- Job: holds the root of a spraying drone's arm down in its saddle, and stops the arm from turning or sliding. It must come off from above with the frame closed.
- Datum: the arm's axis; x across it, z up.
- Arm: an aluminium sleeve of 44 mm diameter, with a 5 mm hole in its top. The sleeve's wall is 1.9 mm, and the tube inside must not be touched.
- Saddle: its top face lies at z = -0.5, with M4 threads 11 mm deep at x = ±26.5.
- Frame plate above: its underside is at z = 27. The piece passes through a slot in it, 64 mm across the arm and 14 mm along it.
- Load: 1.7 kN upward from the arm at full thrust, with vibration.
- Outdoors, with crop chemicals.
- 32,000 a year.

The slot sets the plan: 63 × 12 mm leaves half a millimetre at each end. At 32,000 a year a die-cast A380 piece comes out with bore, nib and screw holes formed, so nothing is left to machine.

The half bore is 44 mm, and the underside stops 0.5 mm above the axis. That leaves a 1 mm gap to the saddle, so the screws squeeze the sleeve and not the two castings. Each M4 carries 850 N of the lift. The ears are cut down to 15.5 mm height, which sinks the screw heads below the plate and lets M4 × 25 screws reach 8.5 mm into the saddle.

A tapered nib enters the sleeve's hole by 1.7 mm, short of the tube. Two pockets in the top take out thick metal and leave 3.5 mm over the sleeve. They start 10 mm from the middle; from 8 mm, their side walls would see more than the crown does.

A crown that stopped under the plate would be only 5 mm thick, and too weak. With the sleeve's push spread round the bore, 1.7 kN would bend it with 850 × 26.5 − 541 × 24.5 = 9,270 N mm. That makes about 210 MPa, and A380 yields at about 160 MPa. So the crown rises into the slot to z = 29.5, flush with the top of the 2.5 mm plate; at 7.5 mm thick it sees about 90 MPa. The screws' squeeze bends it too, so I would tighten them to only 0.7 N m, about 875 N each. Together that is 1.75 kN, just more than the lift, so the arm stays down in its saddle. Screws as lightly tightened as this can shake loose, so they need a medium thread lock, which a hand key still undoes. Part of the lift comes on top of the squeeze, and the rest eases the saddle. I reckon with half: each screw then pulls 875 + 425 = 1,300 N, and the crown sees about 136 MPa.

The ears are thinner at the root. With their tops at z = 14 they would have 4.5 mm from their inner corner to the bore. There the same 1,300 N would bend them with 1,300 × 5.9 − 1,110 = 6,560 N mm, and with the screw's pull that makes about 190 MPa. So the ears stand at z = 16; at 5.6 mm the root sees about 127 MPa. I would pull-test the cap at 2.55 kN, one and a half times the load.

The model, in build123d:

```python
"""Arm cap."""

import math
from build123d import *

CUT = Mode.SUBTRACT
UP = (0, 0, 1)
FORE = (1, 0, 0)
RIGHT = (0, -1, 0)
SIDES = (1, -1)
CLEAR = {2: 2.4, 3: 3.4, 4: 4.5, 5: 5.5, 6: 6.6}  # clearance holes


def cos(degrees):
    return math.cos(math.radians(degrees))


def tan(degrees):
    return math.tan(math.radians(degrees))


def oblong(x0, x1, y0, y1, r=0):
    return [(x1, y0, r), (x1, y1, r), (x0, y1, r), (x0, y0, r)]


SLEEVE_D = 44
SPLIT = 0.5  # half of the gap that stays open between cap and saddle
FRAME_GAP = 54
PLATE_T = 2.5
CAP_T = 12
CAP_SCREW = 26.5
CAP_HALF = 31.5
CAP_EAR = 16
CAP_NIB = (5, 1.7)  # clocks the sleeve


def path(points, radius=0, close=False):
    """Straights through the points, with an arc at each corner; radius is one figure, or one for each point."""
    points, count = [Vector(p) for p in points], len(points)
    radii, corners = radius if isinstance(radius, list) else [radius] * count, []
    for k, p in enumerate(points):
        if not radii[k] or not close and k in (0, count - 1):
            corners.append((p, None, p))
            continue
        a, b = (p - points[k - 1]).normalized(), (points[(k + 1) % count] - p).normalized()
        half = a.get_angle(b) / 2
        corners.append((p - a * radii[k] * tan(half), p + (b - a).normalized() * radii[k] * (1 / cos(half) - 1), p + b * radii[k] * tan(half)))
    edges = []
    for k, (start, mid, end) in enumerate(corners):
        if mid is not None:
            edges.append(Edge.make_three_point_arc(start, mid, end))
        if (close or k < count - 1) and (corners[(k + 1) % count][0] - end).length > 1e-6:
            edges.append(Edge.make_line(end, corners[(k + 1) % count][0]))
    return Wire(edges)


def outline(points, z=0, grow=0, on=Plane.XY):
    """A sketch from corners (x, y, radius), z above the plane, each side moved outward by grow."""
    if sum(p[0] * q[1] - q[0] * p[1] for p, q in zip(points, [*points[1:], points[0]])) < 0:
        points = points[::-1]
    flat, corners, radii = [Vector(p[0], p[1], z) for p in points], [], []
    for k, p in enumerate(flat):
        a, b = (p - flat[k - 1]).normalized(), (flat[(k + 1) % len(flat)] - p).normalized()
        corners.append(on.from_local_coords(p + (a + b).cross(Vector(UP)) * grow / (1 + a.dot(b))))
        radii.append(max(points[k][2] + math.copysign(1, a.cross(b).Z) * grow, 0.5) if points[k][2:] and points[k][2] else 0)
    return Face(path(corners, radii, close=True))


def drafted(points, z0, z1, draft=1, grow=0, on=Plane.XY):
    """The two sketches of a wall that narrows by its draft from z0 to z1."""
    return [outline(points, z0, grow, on), outline(points, z1, grow - abs(z1 - z0) * tan(draft), on)]


def pegs(spots, d, z0, z1, draft=0.5, on=Plane.XY):
    """Round bosses or core pins, d across at z0."""
    def one(x, y):
        foot = Plane(on.from_local_coords((x, y, z0)), x_dir=on.x_dir, z_dir=on.z_dir * math.copysign(1, z1 - z0))
        return Solid.make_cone(d / 2, d / 2 - abs(z1 - z0) * tan(draft), abs(z1 - z0), foot) if draft else Solid.make_cylinder(d / 2, abs(z1 - z0), foot)
    return [one(*spot[:2]) for spot in spots]


CENTRE = [(0, 0)]
SIDEWAYS = Plane((0, 0, 0), x_dir=FORE, z_dir=RIGHT)  # (x, z) sketches; heights count toward -y


def rod(d, z0, z1, at=(0, 0), on=Plane.XY):
    return pegs([at], d, z0, z1, 0, on)


def seat(d):
    return rod(d, -20, 20, on=SIDEWAYS)


half, top = CAP_T / 2, FRAME_GAP / 2 + PLATE_T  # the crown ends flush with the plate's top
with BuildPart() as pockets:
    for s in SIDES:
        loft(drafted(oblong(*sorted((s * 10, s * 19.5)), -3.2, 3.2, 1.5), top, CAP_EAR, 2.5))
    add(seat(SLEEVE_D + 7), mode=CUT)
with BuildPart() as cap:
    loft(drafted(oblong(-CAP_HALF, CAP_HALF, -half, half, 2), SPLIT, top, 1))
    for s in SIDES:
        loft(drafted(oblong(*sorted((s * (CAP_SCREW - 4), s * 40)), -10, 10), CAP_EAR, top, -2), mode=CUT)
    add(pockets.part, mode=CUT)
    add(seat(SLEEVE_D), mode=CUT)
    add(pegs(CENTRE, CAP_NIB[0], SLEEVE_D / 2 + 1, SLEEVE_D / 2 - CAP_NIB[1], 4))
    add(pegs([(s * CAP_SCREW, 0) for s in SIDES], CLEAR[4] + 0.7, CAP_EAR, SPLIT, 1.6), mode=CUT)

result = cap.part
```
